This piece is the long member of a robot's forearm, between elbow and wrist.

- It sits between two aluminium end flanges. Their shoulders are 253 mm apart, and from each a spigot of Ø69.9 reaches 22 mm inward.
- It has to carry up to 207 N m of bending and hold the two flanges in line for good; the joint is never opened.
- The castings beyond the flanges are about Ø75, and the outside should follow that line.
- During assembly, two rubber rings of about Ø70 bore wait on it and are then pulled over the flanges. It must therefore be smooth, and no larger than Ø80.
- Loose wires run through it.
- It moves with the arm, so mass counts. Indoors, 0 to 45 °C, visible to the user.
- Quantity: 1,000 a year.

A plain round tube does this with the least metal. I take 6061-T6, Ø75 outside and Ø69 inside, 253 mm long, and turn its ends and sockets on the lathe.

Each end is bored to Ø70 for 23 mm. The 22 mm spigot then goes home on its shoulder and not on the step, and 0.05 mm a side is left for adhesive. At 207 N m the glue's shear is about 207,000 / (π × 35² × 22) = 2.4 MPa.

The socket is the thinnest place, with a 2.5 mm wall. Its section modulus is 9,990 mm³, so it sees 21 MPa. Strength would allow a thinner wall, but 3 mm in the middle keeps the forearm stiff and leaves metal to bore the sockets true. A 0.5 mm chamfer leads each spigot in. The outside has no step, so the rubber rings slide along it, and it is painted. The rings are also pulled across its two outer end edges, and sharp corners there could cut them: both are broken by 0.3 mm before painting.

The part in CadQuery (millimetres):

```python
"""Forearm tube. Z is its axis and counts from the elbow joint's axis: the flange shoulders lie at 68 and 321."""

import cadquery as cq

FOREARM = 376
LEAD = 0.5  # lead-in chamfer
BREAK = 0.3  # broken outer edge: the rubber rings are pulled across it
LAND = 2  # the plate of each end flange stands so far out of the casting beyond it
SPANNER_GAP = 4  # the groove behind that plate
RING_SEAT = 2  # from the groove to the flange's shoulder
WRIST_RIM = 47  # from the wrist joint's axis to the rim of its casting
FORE_TUBE = (69, 75)
FORE_SPIGOT_R = 35
FORE_SPIGOT = 22
ELBOW_RIM = 60

FLANGE = LAND + SPANNER_GAP + RING_SEAT  # from a casting's rim to the flange's shoulder
FORE_START, FORE_END = ELBOW_RIM + FLANGE, FOREARM - WRIST_RIM - FLANGE

bore, r, socket = FORE_TUBE[0] / 2, FORE_TUBE[1] / 2, FORE_SPIGOT + 1

result = (
    cq.Workplane("XY", origin=(0, 0, FORE_START))
    .circle(r)
    .circle(bore)
    .extrude(FORE_END - FORE_START)
    .faces("<Z")
    .workplane()
    .hole(2 * FORE_SPIGOT_R, socket)
    .faces(">Z")
    .workplane()
    .hole(2 * FORE_SPIGOT_R, socket)
    .faces("<Z or >Z")
    .edges(cq.selectors.RadiusNthSelector(0))
    .chamfer(LEAD)
    .faces("<Z or >Z")
    .edges(cq.selectors.RadiusNthSelector(-1))
    .chamfer(BREAK)
)
```
